- Holds a drone's circuit boards, which are screwed and wired to it on the bench and then go into the body as one unit.
- Datum: the floor it lies on, z = 0; x across, y aft, origin at the body's centre.
- Boards: three stacks at y = -59, 0 and 59, each on four M3 screws from above in a 30.5 x 30.5 square.
- Two supply leads of 4.2 mm run lengthways under the middle board.
- Floor: four M3 bolts come up at (±12, ±49.5); two 4 mm pegs, 2.4 high, stand at (±7, 24); a servo lead comes up through a 9 mm hole at (10, -17).
- Room: 38 wide between the side sills, 164 long.
- Speed controllers and video transmitter run hot; allow 80 °C at their screws.
- Needed: 150 a year.

Heat settles the material. Printed PLA would soften under the speed controllers' screws, so I have the tray sintered in PA12, lying flat.

The plate is 2.4 thick, 37.6 wide and 158 long, with a rail 7.6 high along each long edge to stiffen it. The board posts are 10 high and 7 across. With the boards on grommets above them, the leads have room underneath. Each post's insert hole stops at the top of the plate, so the plate stays whole below it.

The four floor bolts pull downward, and an insert pressed in from below could be drawn out. Theirs go in from above, into bosses 8 high, and the bolts draw them onto a 2 mm shoulder.

The peg holes are 4.7 for 4 mm pegs. They only make sure that the tray goes in the right way round; the bolts hold it. A slot lets the servo lead through.

The part in CadQuery (millimetres):

```python
"""Tray. Carries the three board stacks, which are wired and screwed to it on the bench; nylon, which bears the heat of the speed controllers and the transmitter"""

import cadquery as cq

FIT = 0.2  # play a side between printed pieces
SIDES = (1, -1)
FLOOR_T = 6
SILL_X = 19
TRAY_BOLT = (12, 49.5)
TRAY_PEG = (7, 24)
TRAY_PEG_HOLE = 4.7
M3_CLEAR = 3.4
SERVO_WAY = (10, -17)
TRAY_T, TRAY_Y, STACK_PITCH, BOSS_TOP, BOSS_D = 2.4, 79, 30.5, 16, 7  # 30.5 x 30.5 board pattern
RAIL_W, RAIL_H, BOLT_BOSS = 2.4, 7.6, (8, 8)
ESC_Y = 59
INSERT_D, INSERT_L = 4, 6


def rounded(x, y, r, at=((0, 0),)):
    """Plates of the tray's thickness with rounded corners."""
    return cq.Workplane("XY").pushPoints(at).rect(x, y).extrude(TRAY_T).edges("|Z").fillet(r)


STACK_HOLES = [(sx * STACK_PITCH / 2, sy * STACK_PITCH / 2) for sx in SIDES for sy in SIDES]
CORNERS = [(sx, sy) for sy in (-1, 1) for sx in SIDES]
TRAY_BOLTS = [(sx * TRAY_BOLT[0], sy * TRAY_BOLT[1]) for sx, sy in CORNERS]
STACK_SPOTS = [(x, y + dy) for dy in (-ESC_Y, 0, ESC_Y) for x, y in STACK_HOLES]

wide, boss_top, (bolt_d, bolt_top) = SILL_X - FIT, BOSS_TOP - FLOOR_T, BOLT_BOSS
tray = (
    rounded(2 * wide, 2 * TRAY_Y, 2)
    .cut(rounded(13, 24, 5, [(0, -ESC_Y), (0, ESC_Y), (0, 5)]))
    .cut(rounded(8, 12, 3, [(SERVO_WAY[0] - 3, SERVO_WAY[1])]))
    .pushPoints([(sx * TRAY_PEG[0], TRAY_PEG[1]) for sx in SIDES])
    .circle(TRAY_PEG_HOLE / 2)
    .cutThruAll()
)

rails = (
    cq.Workplane("XY")
    .pushPoints([(sx * (wide - RAIL_W / 2), 0) for sx in SIDES])
    .rect(RAIL_W, 2 * ESC_Y + STACK_PITCH)
    .extrude(RAIL_H)
)
stack_bosses = cq.Workplane("XY").pushPoints(STACK_SPOTS).circle(BOSS_D / 2).extrude(boss_top)
bolt_bosses = cq.Workplane("XY").pushPoints(TRAY_BOLTS).circle(bolt_d / 2).extrude(bolt_top)
tray = tray.union(rails).union(stack_bosses).union(bolt_bosses)

tray = (
    tray.copyWorkplane(cq.Workplane("XY", origin=(0, 0, boss_top)))
    .pushPoints(STACK_SPOTS)
    .circle(INSERT_D / 2)
    .cutBlind(-(INSERT_L + 1.6))
)
# these inserts go in from above, so that the bolts draw them onto a shoulder
tray = (
    tray.copyWorkplane(cq.Workplane("XY", origin=(0, 0, bolt_top)))
    .pushPoints(TRAY_BOLTS)
    .cboreHole(M3_CLEAR, INSERT_D, INSERT_L)
)

result = tray
```
